Design the aileron that fills a 247 mm opening in a drone's port wing and swings 45° each way on a fixed 3 mm carbon rod, with a plastic bush, 4.5 mm across and 5 long, in either end. From the hinge axis, the wing's trailing edge lies 53 mm aft at the inner end and 40 mm aft at the outer end, the wing is 13.1 and 10.2 mm thick at the hinge, and a flat wall stands 7.2 and 5.7 mm ahead of the axis. The axis is not square to the opening's ends: it runs 8 mm forward and 5 mm up from the inner end to the outer. A control horn 1.5 mm thick, with a foot from 5 to 18 mm aft of the axis and its top 0.3 mm above it, is glued in from below 56 mm out and brings up to 24 N from the pushrod on a 16 mm arm; two ailerons are needed a year, light and for outdoor use.

The aileron must keep a small gap to the wall ahead at every angle, so its nose is round about the hinge axis, with radii of 6.6 mm inboard and 5.1 mm outboard. That leaves 0.6 mm. From there two flat skins run to a 0.9 mm trailing edge.

It is printed in foaming PLA to stay light, standing on its nose with the trailing edge up. A flat 0.3 mm deep along the nose gives it a footing.

The skin is 0.9 mm, with 1.8 mm ribs at the ends and at two places between. At the horn a 5.5 mm solid rib takes the 24 N; its 1.7 mm slot leaves 1.9 mm of plastic on each side.

The ends are solid round the bushes, which sit in 4.7 mm seats. A 7 mm boss at each end stands 0.3 mm from the wing to take end thrust, and the end faces are 1.5 mm clear at the axis.

The outboard end is slanted to run parallel to the opening's end, so it is 1.5 mm clear all the way to the trailing edge. Square to the axis, it would come within 0.1 mm of the wing there, touch before the boss does and could jam the aileron. The slant takes 1.4 mm off at the trailing edge and nothing at the axis, and the 1.8 mm rib moves in with it. The inboard end stays square to the axis, since its gap widens aft, to 3.3 mm at the trailing edge.

The part in CadQuery (millimetres):

```python
"""Port aileron, as it stands on the printer: z points aft, and its length lies 25 degrees from x.
The origin is on the round nose at the opening's inner end, 6.6 mm ahead of the hinge axis."""

import math
import cadquery as cq

GLUE = 0.1  # bond line
SLIP = 0.3  # play of the rod's bore and the horn's slot, and the bosses' gap to the wing
SKIN = 0.9
WING = ((136, -125, 118, 164, 112), (711, -100, 134, 115, 126), 0.03, 0.11)  # NACA 3411
TRAILING_EDGE = 0.9
AILERON_SPAN = (464, WING[1][0])
ROD_D = 3
BUSH_D = 4.5
BUSH_L = 5
BUSH_BOSS_D = 7
END_RIB = 1.8
AILERON_HINGE = (83, 75)
AILERON_HORN_X = 520
END_GAP = 1.5
NOSE_FLAT = 0.3
LINK = 66
ARM_T = 1.5
SERVO_W = 12.2
SERVO_TOP = 15
ARM_PLANE = SERVO_TOP - ARM_T / 2
COVER_T = 1.2
HORN_FOOT = (5, 18)
HORN_TOP = 0.3
CELL_TIP = 0.5
BED_TURN = math.radians(25)


def block(x, y, z, plane="XY"):
    """A box between the limits x, y and z."""
    (x0, x1), (y0, y1), (z0, z1) = x, y, z
    return cq.Workplane(plane).pushPoints([(x0, y0, z0)]).box(x1 - x0, y1 - y0, z1 - z0, centered=False)


def rod(d, a, b):
    """A cylinder along the hinge from a to b."""
    return cq.Workplane("YZ", origin=(a, 0, 0)).circle(d / 2).extrude(b - a)


def naca(u, chord, camber, thick):
    """Height of the camber line, and half the thickness, at the share u of the chord."""
    line = camber * ((0.8 * u - u * u) / 0.16 if u < 0.4 else (0.2 + 0.8 * u - u * u) / 0.36)
    half = 5 * thick * (0.2969 * math.sqrt(u) - 0.126 * u - 0.3516 * u ** 2 + 0.2843 * u ** 3 - 0.1036 * u ** 4)
    return line * chord, half * chord + u * TRAILING_EDGE / 2


def station(x):
    """The wing's leading and trailing points at x."""
    inner, outer = WING[:2]
    share = (x - inner[0]) / (outer[0] - inner[0])
    _, lead_y, lead_z, trail_y, trail_z = (a + (b - a) * share for a, b in zip(inner, outer))
    return cq.Vector(x, lead_y, lead_z), cq.Vector(x, trail_y, trail_z)


def inside(x, y):
    """The point midway between the skins, and half their distance."""
    lead, trail = station(x)
    u = (y - lead.y) / (trail.y - lead.y)
    line, half = naca(u, trail.y - lead.y, *WING[2:])
    return cq.Vector(x, y, lead.z + (trail.z - lead.z) * u + line), half


def rib(x, t):
    return block((x - t / 2, x + t / 2), (-200, 200), (-50, 50))


# The hinge's frame has x along the hinge, its origin over the horn, and the servo's axis at y = -LINK.
(a, ra), (b, rb) = (inside(x, y) for x, y in zip(AILERON_SPAN, AILERON_HINGE))
radii = (ra, rb)
along = (b - a).normalized()
origin = a + along * ((AILERON_HORN_X - a.x) / along.x)
servo, servo_half = inside(AILERON_HORN_X - ARM_PLANE, origin.y - LINK)
servo = cq.Vector(AILERON_HORN_X, servo.y, servo.z + SERVO_W / 2 + COVER_T - servo_half)
frame = cq.Plane(origin, along, along.cross(origin - servo))
x0, x1 = ends = ((a - origin).dot(along), (b - origin).dot(along))

# The nose line and the printer's bed, in the hinge's frame
nose = cq.Plane((x0, -ra, 0), (1, (ra - rb) / (b - a).Length, 0), (0, 0, 1))
bed = cq.Plane(nose.origin, nose.xDir * math.cos(BED_TURN) - nose.zDir * math.sin(BED_TURN), nose.yDir)


def section(end, inset, wall):
    r, x = radii[end] - wall, ends[end] + inset * (1 - 2 * end)
    trail = frame.toLocalCoords(station(AILERON_SPAN[end])[1])
    chord, aft = math.hypot(trail.y, trail.z), math.atan2(trail.z, trail.y)
    half = TRAILING_EDGE / 2
    if wall:
        chord, half = chord * (r - CELL_TIP) / (r + wall - half), CELL_TIP
    lean = math.acos((r - half) / chord)

    def at(radius, angle):
        y, z = radius * math.cos(aft + angle), radius * math.sin(aft + angle)
        slant = end * (frame.yDir.x * y + frame.zDir.x * z) / frame.xDir.x  # the outer end runs parallel to the opening's
        return cq.Vector(x - slant, y, z)

    points = [at(r, lean), at(r, math.pi), at(r, -lean), at(chord, -half / chord), at(chord, half / chord)]
    return cq.Wire.assembleEdges(
        [cq.Edge.makeThreePointArc(*points[:3])]
        + [cq.Edge.makeLine(points[k], points[(k + 1) % 5]) for k in (2, 3, 4)]
    )


def wedge(inset, wall):
    return cq.Workplane(obj=cq.Solid.makeLoft([section(end, inset, wall) for end in (0, 1)], True))


def control_surface():
    """A hollow, ribbed wedge with a round nose about the hinge rod, a seat for a bush in each end, and a slot for its horn."""
    cells = wedge(END_GAP + END_RIB, SKIN).cut(rib(0, ARM_T + 4))
    for k in (1, 2):
        cells = cells.cut(rib(x1 * k / 3, END_RIB))
    cells = cells.cut(block((-50, 400), (-20, NOSE_FLAT + SKIN), (-20, 20), nose))
    for x in (x0 + SLIP, x1 - SLIP - BUSH_L):
        cells = cells.cut(block((x - 2, x + BUSH_L + 2), (-20, BUSH_BOSS_D / 2 + 1), (-20, 20)))

    surface = wedge(END_GAP, 0).cut(cells)
    for x, way in ((x0, 1), (x1, -1)):
        surface = surface.union(rod(BUSH_BOSS_D, x + way * SLIP, x + way * (END_GAP + 1)))  # thrust bosses
        surface = surface.cut(rod(BUSH_D + 2 * GLUE, x, x + way * (SLIP + BUSH_L)))
    return (
        surface
        .cut(block((-50, 400), (-20, NOSE_FLAT), (-20, 20), nose))  # a flat to print on
        .cut(rod(ROD_D + SLIP, x0 - 1, x1 + 1))
        .cut(block((-ARM_T / 2 - GLUE, ARM_T / 2 + GLUE), (HORN_FOOT[0] - SLIP, HORN_FOOT[1] + SLIP), (-20, HORN_TOP)))
    )


part = control_surface()

result = cq.Workplane(obj=part.val().moved(bed.location.inverse))
```
